Four of these hold the top of a pool robot to its tray, and owners open them with a finger at every cleaning. Taking the hinge axis as datum, each swings on a fixed 3 mm pin between cheeks 26.8 mm apart, through about 205°, and must catch a ledge of the shell that lies 18.05 mm above the axis and ends 3 mm outside it, with a vee nick 0.6 mm deep and 3.2 mm wide centred 0.6 mm inside it. The outer 1.6 mm of the ledge slopes down by 0.6 mm toward its edge, as a lead-in for the hook. When the robot is lifted full of water the four share 75 N, or two opposite ones take it all; they live in chlorinated water and sun, and 200,000 are needed a year.

The clip has to spring at every opening and turn on a wet pin, which suits acetal. Sun and chlorine attack the plain grades, so it must be a UV-stabilised copolymer, which stands up better to both. Its mould parts across the clip's middle, with a core pin from each end, so the bore runs from 3.4 mm at the ends to about 3.2 mm in the middle.

A 1.4 mm wall rises from a 6 mm barrel and bends inward into a hook. Under the hook a vee bead, 0.6 mm deep, matches the nick. With the bore centred on the pin, the bead would overlap the ledge by 0.75 mm and the seated hook by 0.15 mm, but the play of 0.17 mm in the bore's middle lets the clip rise by 0.09 mm. So it has to spring about 0.7 mm to ride over the ledge, and it keeps only about 0.06 mm of preload once seated. Moulding tolerances can use that up; the clip then sits a little loose, held by its bead in the nick. Lowering the hook and its bead by 0.1 mm would bring the preload back to about 0.15 mm.

With two clips carrying, each takes 38 N at 4.9 mm from the wall's middle: 186 N mm. Draft leaves a mean wall of about 1.3 mm, so the stress is 186 / (26 × 1.3² / 6) ≈ 25 MPa, well below acetal's yield.

A lip 2.5 mm high on top gives the finger its hold. Its crest is bowed, 1.2 mm lower at the corners.

The model, in CadQuery:

```python
"""Clip."""

import math
import cadquery as cq

CLIP_W = 26
CLIP_U = 160.5
CLIP_Z = 45
CLIP_R = 3
CLIP_TOP = 64.3
CLIP_PIN = 3
CLIP_FACE = 165.5
CLIP_T = 1.4
CLIP_LIP_U, CLIP_LIP, CLIP_BOW = 159.7, 2.5, 1.2
BEAD_U = 159.9
BEAD = 0.6
BEAD_W = 3.2


def outline(*corners):
    """A closed sketch. A third number rounds that corner."""
    points = [c[:2] for c in (*corners, corners[0])]
    sketch = cq.Sketch().polygon(points)
    for x, y, r in (c for c in corners if len(c) > 2):
        sketch = sketch.reset().vertices(cq.selectors.NearestToPointSelector((x, y, 0))).fillet(r)
    return sketch.reset()


def make_clip():
    """Built about its pin, which lies along z; y is up and x is outward."""
    face, top, hook, bead = CLIP_FACE - CLIP_U, CLIP_TOP - CLIP_Z, CLIP_TOP - CLIP_T - CLIP_Z, BEAD_U - CLIP_U
    tip, lip, crest = bead - BEAD_W / 2, CLIP_LIP_U - CLIP_U, top + CLIP_LIP
    half = CLIP_W / 2
    # The hook's bead is a vee, which rides over the shell's ledge and drops into a nick just past the pin's centre; a finger pulls the lip
    side = outline((0, 0.2 - CLIP_R), (face, 0.2 - CLIP_R, 2.4), (face, top, 2), (lip + CLIP_T, top, 0.8), (lip + CLIP_T, crest, 0.5),
                   (lip, crest, 0.5), (lip, top, 0.5), (tip, top - 0.4), (tip, hook), (bead, hook - BEAD), (tip + BEAD_W, hook),
                   (face - CLIP_T, hook, 1), (face - CLIP_T, 1.2, 1), (0, 1.2))
    bow = (
        cq.Workplane("YZ")
        .moveTo(crest - CLIP_BOW, -half - 0.1)
        .threePointArc((crest + 0.05, 0), (crest - CLIP_BOW, half + 0.1))
        .lineTo(crest + 1, half + 0.1)
        .lineTo(crest + 1, -half - 0.1)
        .close()
        .extrude(CLIP_R, both=True)
    )
    boss = cq.Solid.makeCone(CLIP_R, CLIP_R - half * math.tan(math.radians(0.6)), half)
    pin_r = (CLIP_PIN + 0.4) / 2
    pin = cq.Solid.makeCone(pin_r - half * math.tan(math.radians(0.5)), pin_r, half)
    return (
        cq.Workplane("XY")
        .placeSketch(side)
        .extrude(half, taper=0.5)
        .union(cq.Workplane(obj=boss))
        .cut(bow)
        .cut(cq.Workplane(obj=pin))
        .mirror("XY", union=True)
    )


result = make_clip()
```
